A sweeper's broom carrier moves on two pivots, one for lifting and one for tilting. Each needs a housing for two plain bushes on a 25 mm pin.

- The bushes are pressed in, one from each end. They are of self-lubricating bronze, 35 mm outside and 40 mm long, with a flange 45 mm across and 3.5 mm thick.
- The brackets that hold the pin stand 138 mm apart. About 1 mm of end play is wanted between them and the flanges.
- At the lifting pivot, two 15 mm steel plates are welded round the housing, 30 mm apart, about its middle.
- At the tilting pivot, a 70 mm square steel tube is welded round it. The tube's middle is 25 mm from the housing's middle.
- Load across the pin: up to 14 kN.
- Grit and water all round.
- Two per machine, 80 a year.

One housing can serve both pivots, since bushes, pin and bracket gap are alike. Its length follows from the gap: 138 less two flanges of 3.5 is 131, so 130 leaves the millimetre of play.

I turn it from hollow bar in S355, which welds readily to plates and tube. Outside it measures 50 mm and the bore 35, so the wall is 7.5 mm. That is thick enough to back the pressed bushes and to take a weld. The outside also covers the whole 45 mm flange.

The welds lie over the bushes' seats, though: each plate reaches 5 mm past a bush's inner end, and the square tube covers 35 mm of one bush. They shrink the bore there, so a bore turned to 35 beforehand would no longer take the bushes true. I have it turned to 34 first, and bored to 35 H7 through both seats once the sleeve is welded in. The program shows it bored.

Under the two plates, 7 kN at each bush bends the sleeve by 7,000 × 22.5 mm = 158 N·m, or 17 MPa. The bushes end 50 mm apart, which gives the pin a wide stance against tipping. A chamfer of 1 mm in the bore at each end starts its bush straight; a sharp edge there can shave the bush and hold the flange off the face. Both chamfers are turned to 37 mm across at the face before welding, for 1 mm on the bore of 34 would be down to 0.5 mm after boring.

The part in FreeCAD (millimetres):

```python
"""Pivot sleeve, as bored after welding. z runs along the bore from the end without a chamfer outside; the housing's middle is at z = 65."""

import FreeCAD as App
import Part
from FreeCAD import Vector

BUSH_D = 35  # H7, bored once the sleeve is welded in; turned to 34 before
SLEEVE = (50, 130)
EDGE = 1  # also in the bore's lower end, 37 across at the face

sleeve = Part.makeCylinder(SLEEVE[0] / 2, SLEEVE[1])
bore = Part.makeCylinder(BUSH_D / 2, SLEEVE[1] + 2, Vector(0, 0, -1))
tube = sleeve.cut(bore)

# both rims at the upper end, only the bore's at the lower end
rims = [
    e for e in tube.Edges
    if isinstance(e.Curve, Part.Circle)
    and (e.Curve.Center.z > SLEEVE[1] / 2 or e.Curve.Radius < (BUSH_D + SLEEVE[0]) / 4)
]
result = tube.makeChamfer(EDGE, rims)
Part.show(result)
```
